When a pipe crawler dies underground, somebody hooks on to its tail and winches it out. Please design the piece that the hook catches.

It stands in a stainless 304 foot with two blind sockets, 12.8 mm across and 8 mm deep, their centres 58 mm apart across the machine. Both open in one flat face, which is your datum. The normal of that face leans 32 degrees from vertical toward the rear. The pull is 2.5 kN, level and straight to the rear, and the piece must not stay bent after it. The hook is 12 mm thick and has to slip in from behind by feel. Expect sewage, grit and knocks. There is one on each large crawler, 30 a year.

A plain hoop is easiest to catch by feel, and it can be bent from one round bar with no tooling of its own. Stainless 304 stands the sewage and welds to the foot. The bar is 12.7 mm, to fill the sockets.

Height is a trade between room for the hook and leverage on the legs. With the crown's centreline 22.5 mm above the face there is 16 mm under it for the 12 mm hook. Of the pull, 2500 x cos 32° = 2120 N bends the legs: 2120 x 22.5/2/201 = 119 MPa. The crown, taken as a free beam over 58 mm, sees 2500 x 58/4/201 = 180 MPa at worst. The steel yields at 205.

The bends have a centreline radius of 19 mm, one and a half bar diameters. That leaves 11.5 mm of straight leg, of which 8 mm sits in the socket.

CAD program (build123d, mm):

```python
"""Tow loop."""

from build123d import *

LOOP_D = 12.7
LOOP_HALF = 29
LOOP_R = 19
LOOP_L = 22.5
LOOP_SET = 8

with BuildPart() as loop:
    with BuildLine(Plane.XZ):
        FilletPolyline((-LOOP_HALF, -LOOP_SET), (-LOOP_HALF, LOOP_L), (LOOP_HALF, LOOP_L), (LOOP_HALF, -LOOP_SET), radius=LOOP_R)
    with BuildSketch(Plane((-LOOP_HALF, 0, -LOOP_SET))):
        Circle(LOOP_D / 2)
    sweep()

result = loop.part
```
